In a two-component spray gun, this part carries one liquid through an aluminium body, from a side inlet to the nozzle, and houses the needle's seal. 800 are needed a year.

Positions run rearward from its front face, on the needle's axis:
- Body bore 12.0 mm, 50 mm deep, ending at a ledge with a 9.5 mm hole.
- Nozzle at the front: M9 × 1, 9.5 mm long, sealing on a 90 degree cone at 10 mm diameter.
- Inlet at 26 mm, from the side: a washer 7.9 mm across with a 4 mm bore, pressed square onto a face 4.5 mm from the axis.
- Needle 4 mm thick, sliding through; metal must not touch it.
- Packing 7.9 mm across with a 90 degree cone 1.75 mm long facing forward; its back lies at 39.5 mm.
- Gland behind it: M9 × 1, thread starting at 43.9 mm, with 1 mm to advance.
- Liquid at 8 bar and 80 °C, with solvents and amine hardeners.

The liquid rules out aluminium and brass, so the sleeve is turned from 303 stainless bar and passivated. At 11.96 mm outside it slides into the body's bore and leaves a thin film for retaining compound.

Both ends are tapped M9 × 1. The wall outside the threads is about 1.5 mm, and 8 bar stresses it by only 0.8 × 4.5 / 1.5 = 2.4 MPa. Between them a 6 mm bore leaves 15.7 mm² round the needle, more than the 12.6 mm² of the 4 mm inlet port, so the sleeve does not throttle the flow. Behind the inlet the hole narrows to 4.3 mm, clear of the needle.

The rear bore ends in a 90 degree cone for the packing. The front thread's countersink is the nozzle's seat.

A flat 8 mm long, milled 4.5 mm from the axis, takes the inlet washer. Pressing the washer home also turns the sleeve square before the compound sets.

The model, in CadQuery:

```python
"""Sleeve."""

from math import radians, tan
import cadquery as cq

M9_D, M9_PITCH = 9, 1
M9_CORE = M9_D - M9_PITCH
POINT = 140  # of the drills
PLAY = 0.1

BOSS_FACE = -14.5
NEEDLE_HOLE = 4.3
SEAT_D = 8
PASSAGE_D = 4
PACKING_L = 4
PACKING_CONE = 1.75
INLET_Y = 11.5
SLEEVE_D, SLEEVE_PLAY, SLEEVE_L, SLEEVE_FLAT = 12, 0.04, 50, 4.5
SLEEVE_PORT_Z = INLET_Y - BOSS_FACE
SLEEVE_CONE_D = 10  # the 90 degree seat on which the nozzle seals
PACKING_DEPTH, GLAND_TAP = 10.5, 9.5  # the thread leaves the gland about 3 mm to take up
PACKING_SEAT = PACKING_DEPTH + PACKING_L - PACKING_CONE - PLAY / 2

outer_r = (SLEEVE_D - SLEEVE_PLAY) / 2
thread_r = M9_D / 2
core_r = M9_CORE / 2
seat_r = SEAT_D / 2
needle_r = NEEDLE_HOLE / 2
bore_r = 3
bore_end = SLEEVE_PORT_Z + 4
lead_in = 0.2  # on the radius of the gland thread

# Half section of the wall, as (radius, z)
section = [
    # nozzle end
    (SLEEVE_CONE_D / 2, 0),
    (thread_r, SLEEVE_CONE_D / 2 - thread_r),
    (thread_r, 12),
    (core_r, 12),
    (core_r, 13.5),
    (bore_r, 13.5),
    (bore_r, bore_end),
    (needle_r, bore_end + (bore_r - needle_r) / tan(radians(POINT / 2))),
    # packing and gland
    (needle_r, SLEEVE_L - PACKING_SEAT - (seat_r - needle_r)),
    (seat_r, SLEEVE_L - PACKING_SEAT),
    (core_r, SLEEVE_L - GLAND_TAP),
    (thread_r, SLEEVE_L - GLAND_TAP),
    (thread_r, SLEEVE_L - lead_in),
    (thread_r + lead_in, SLEEVE_L),
    # outside
    (outer_r - 0.6, SLEEVE_L),
    (outer_r, SLEEVE_L - 0.6),
    (outer_r, 0.2),
    (outer_r - 0.2, 0),
]

sleeve = cq.Workplane("XZ").polyline(section).close().revolve(360, (0, 0, 0), (0, 1, 0))

port = cq.Workplane("XZ", origin=(0, -SLEEVE_FLAT, SLEEVE_PORT_Z))
sleeve = sleeve.cut(port.rect(SLEEVE_D, SEAT_D).extrude(SLEEVE_D))  # seat of the inlet seal
sleeve = sleeve.cut(port.circle(PASSAGE_D / 2).extrude(-3))

result = sleeve
```
